- Main frame plate of a four-wheel classroom rover. Legs, battery tray, circuit board and deck all fix to it with M3 screws.
- Datum: plate centre, x across, y to the rear.
- On top: six standoffs at x ±63, y 0 and ±96, which carry a deck of 144 x 212 mm.
- On top: a circuit board on spacers at x ±41, y −35 and 63.
- Underneath: four hip blocks centred at x ±60, y ±54, each with two screws 24 mm apart along y.
- Underneath: four 9 mm square tray posts at x ±37, y −4.5 and 101.5.
- Load: at worst 40 N down on each middle standoff, carried by axles 201.6 mm apart.
- Dry rooms. 500 a year.

Every neighbour meets this plate at a flat face, so it can be one flat sheet with through holes. I laser-cut it from 3 mm acrylic.

The outline is 144 x 212 mm, to match the deck. Its rear edge at y 106 is flush with the outer faces of the rear posts. The corners are cut by 10 mm, which leaves 6.4 mm from the corner standoff's centre to the edge.

All 22 holes are 3.4 mm, so M3 screws enter freely although the neighbours' holes vary a little.

For the load, half the plate is a beam between the axles: 40 x 201.6/4 = 2016 N mm. At the middle standoff hole its section modulus is (72 − 3.4) x 3²/6 = 103 mm³. That gives 20 MPa on average. Acrylic is brittle, so the peak at the hole's edge counts: in bending it is about 2.2 times as high, 43 MPa, where acrylic breaks at about 70. The plate holds, with a margin of 1.6.

The part in CadQuery (millimetres):

```python
"""Lower plate."""

import cadquery as cq

M3_HOLE = 3.4
THIN = 3
LEG_X, HIP_Y = 60, 54
BLOCK_PITCH = 24
PLATE_W, PLATE_L, PLATE_CORNER = 144, 212, 10
STANDOFF_X = 63
STANDOFF_Y = 96
POST_X = 37
POST_YS = (-4.5, 101.5)
DRIVER_W = 92
DRIVER_YS = (-40, 68)
DRIVER_HOLE_INSET = 5
DRIVER_HOLES = [(s * (DRIVER_W / 2 - DRIVER_HOLE_INSET), y) for y in (DRIVER_YS[0] + DRIVER_HOLE_INSET, DRIVER_YS[1] - DRIVER_HOLE_INSET) for s in (1, -1)]
SIDES = (1, -1)
CORNERS = {"front left": (1, -1), "front right": (-1, -1), "rear left": (1, 1), "rear right": (-1, 1)}
STANDOFFS = [(s * STANDOFF_X, y) for y in (-STANDOFF_Y, 0, STANDOFF_Y) for s in SIDES]
BLOCK_SCREWS = [(sx * LEG_X, sy * HIP_Y + s * BLOCK_PITCH / 2) for sx, sy in CORNERS.values() for s in SIDES]
POSTS = [(s * POST_X, y) for y in POST_YS for s in SIDES]


plate = (
    cq.Workplane("XY")
    .box(PLATE_W, PLATE_L, THIN, centered=(True, True, False))
    .edges("|Z")
    .chamfer(PLATE_CORNER)
    .faces(">Z")
    .workplane(origin=(0, 0, THIN))
    .pushPoints(STANDOFFS + BLOCK_SCREWS + POSTS + DRIVER_HOLES)
    .hole(M3_HOLE)
)

result = plate
```
